Hinge arm for the side door of a cleaning robot. The hinge pin stands inside the shell, and the door must swing out by 100 degrees round the edge of the fixed panel behind it. Origin: the pin's axis at floor level; x inward, y to the rear, z up, in mm.

- Pin: 12 mm, upright, fixed
- On the pin, a collar's top at z 313 and a sleeve's lower end at z 371 locate the arm
- Door: four screw bosses ending at x -2, at y -126 and -56, z 329 and 355; 4.2 mm screws from inside
- Fixed panel's front edge: y -29, outer face about x -18
- Tank well wall: x 58
- Load: 100 N down on the door's free edge, at y -255
- Damp air, 4,000 a year

A straight arm would strike the fixed panel as the door opens. The panel's edge lies about 34 mm from the pin, so each arm is a goose-neck with an inner radius of 38 mm that passes round it. The outer radius of 57 mm just clears the well.

The yoke is one piece of 4 mm S235, laser-cut, with both arms folded in from a web that takes the four door screws. Zinc plating suits the damp. The arms sit at the ends of the free height, 54 mm apart between centres, because a wide stance lowers the hinge forces: 100 × 255 / 54 = 472 N on each.

The worst section is the outer end of the 16 mm spoke to the hub: 472 × 38 / (4 × 16² / 6) = 105 MPa. The lower arm also bears the 100 N itself: 100 × 38 / (16 × 4² / 6) = 89 MPa. The sum, 194 MPa, stays under the yield of 235 MPa. The eyes are 12.2 mm and turn directly on the pin.

The model, in build123d:

```python
"""Door yoke. Drawn from the robot's middle at floor level, not from the pin: the pin's axis stands at x -196, y 100."""

import math
from build123d import *

X, Y, Z = Vector(1, 0, 0), Vector(0, 1, 0), Vector(0, 0, 1)
CUT = Mode.SUBTRACT
CLEAR = {3: 3.4, 4: 4.5, 5: 5.5, 6: 6.6}  # clearance holes
FRAME_Z = 395
PEG_Z = 182
YOKE_T = 4
DOOR_AXIS = (-196, 100)
DOOR_NECK = (38, 57)
DOOR_YOKE_Z = (313, 371)
DOOR_WEB_X = -198
CATCH_Y = -110
DOOR_PIN_D = 12
DOOR_RIBS = ((CATCH_Y, -26, 44), (PEG_Z, 329, 355))
DOOR_BOSSES = [(y, z) for y in DOOR_RIBS[0][1:] for z in DOOR_RIBS[1][1:]]


def tan(degrees):
    return math.tan(math.radians(degrees))


def polar(centre, radius, degrees):
    return centre[0] + radius * math.cos(math.radians(degrees)), centre[1] + radius * math.sin(math.radians(degrees))


def facing(at, way):
    way = Vector(way)
    return Plane(at, x_dir=Y if abs(way.X) > 0.9 * way.length else X - way.normalized() * way.normalized().X, z_dir=way)


def level(z):
    return Plane.XY.offset(z)


def side_view(x):
    """Sketch plane with y across and z up."""
    return Plane.YZ.offset(x)


def rod(at, way, d, length, draft=0):
    """A cylinder from a point; with draft, a cone that narrows on its way."""
    if draft:
        return Solid.make_cone(d / 2, d / 2 - length * tan(draft), length, facing(at, way))
    return Solid.make_cylinder(d / 2, length, facing(at, way))


def outline(corners, radius=0):
    """A polygon with rounded corners; a third number in a corner is its own radius."""
    points, runs = [Vector(*c[:2]) for c in corners], []
    for k, p in enumerate(points):
        r = corners[k][2] if len(corners[k]) > 2 else radius
        a, b = (points[k - 1] - p).normalized(), (points[(k + 1) % len(points)] - p).normalized()
        half = math.acos(max(-1, min(1, a.dot(b)))) / 2
        runs.append((p + a * (r / math.tan(half)), p + (a + b).normalized() * (r / math.sin(half) - r), p + b * (r / math.tan(half))) if r else (p,))
    edges = []
    for run, following in zip(runs, runs[1:] + runs[:1]):
        edges += [Edge.make_three_point_arc(*run)] if len(run) == 3 else []
        edges += [Edge.make_line(run[-1], following[0])] if (run[-1] - following[0]).length > 1e-5 else []
    face = Face(Wire(edges))
    return face if face.normal_at().Z > 0 else -face


def oblong(centre, a, b, radius=0):
    return outline([(centre[0] + i * a / 2, centre[1] + j * b / 2) for i, j in ((1, 1), (-1, 1), (-1, -1), (1, -1))], radius)


def prism(face, plane, depth, draft=0):
    """A sketch drawn out from a plane; with draft it narrows on its way."""
    face = plane * face if depth > 0 else -(plane * face)
    return Solid.extrude_taper(face, plane.z_dir * depth, draft) if draft else Solid.extrude(face, plane.z_dir * depth)


def sector(centre, inner, outer, start, end):
    """A part of a ring, between two angles."""
    near, far = ([polar(centre, r, a) for a in (start, (start + end) / 2, end)] for r in (inner, outer))
    return Face(Wire([Edge.make_line(near[0], far[0]), Edge.make_three_point_arc(*far), Edge.make_line(far[2], near[2]), Edge.make_three_point_arc(*near[::-1])]))


def disc(centre, d):
    return Pos(*centre) * Face(Wire.make_circle(d / 2))


def holes(points, d, plane, depth):
    """Drills the piece in work from a plane, along its normal or, with a negative depth, against it."""
    way = plane.z_dir * math.copysign(1, depth)
    add([rod(plane.from_local_coords(p), way, d, abs(depth)) for p in points], mode=CUT)


def flange(start, end, out, up, height, t, corner=3):
    """Bends a wall on the edge start-end of a sheet's face that looks toward up: inside radius t, height above that face."""
    start, end, out, up = Vector(start), Vector(end), Vector(out), Vector(up)
    width = (end - start).length
    section = Face(Wire([Edge.make_line((0, 0), (0, -t)), Edge.make_three_point_arc((0, -t), polar((0, t), 2 * t, -45), (2 * t, t)),
                         Edge.make_line((2 * t, t), (t, t)), Edge.make_three_point_arc((t, t), polar((0, t), t, -45), (0, 0))]))
    bend = Solid.extrude(Plane(start, x_dir=out, z_dir=out.cross(up)) * section, end - start)
    along = (end - start).normalized()
    wall = Plane(start + out * t, x_dir=along, z_dir=along.cross(up)) * outline([(0, t), (width, t), (width, height, corner), (0, height, corner)])
    add([bend, Solid.extrude(wall, out * t)])


def goose_neck(centre, radii, start, end, hub, spoke):
    """An arc from start to end (degrees), a spoke near its end, and the hub."""
    return [sector(centre, *radii, start, end), Pos(*centre) * Rot(0, 0, end - math.copysign(8, end - start)) * oblong((radii[0] / 2 + 1, 0), radii[0] + 2, spoke), disc(centre, hub)]


DOOR_SLEEVE = (DOOR_PIN_D + 0.2, 16, FRAME_Z - DOOR_YOKE_Z[1] - 0.4)  # bore, outside, length

low, high, inner = *DOOR_YOKE_Z, DOOR_WEB_X + YOKE_T
bend, foot, head = (40, 58), low + 2 * YOKE_T, high - 2 * YOKE_T
front = DOOR_BOSSES[0][0] - 8
with BuildPart() as yoke:
    add(prism(outline([(front, foot, 6), (bend[1], foot), (bend[1], head), (front, head, 6)]), side_view(DOOR_WEB_X), YOKE_T))
    for z, way in ((low, -1), (high, 1)):
        flange(*((inner, y, z - way * 2 * YOKE_T) for y in bend), Z * way, X, 5, YOKE_T, 0)
        root = outline([(inner + 5, bend[0]), polar(DOOR_AXIS, DOOR_NECK[1] - 1, -50), polar(DOOR_AXIS, DOOR_NECK[0] + 1, -72), (inner + 5, bend[1])])
        add([prism(face, level(z), -way * YOKE_T) for face in (root, *goose_neck(DOOR_AXIS, DOOR_NECK, -76, 8.5, 21, 16))])
        holes([DOOR_AXIS], DOOR_SLEEVE[0], level(z), -way * YOKE_T)
    holes(DOOR_BOSSES, CLEAR[4], side_view(DOOR_WEB_X), YOKE_T)

result = yoke.part
```
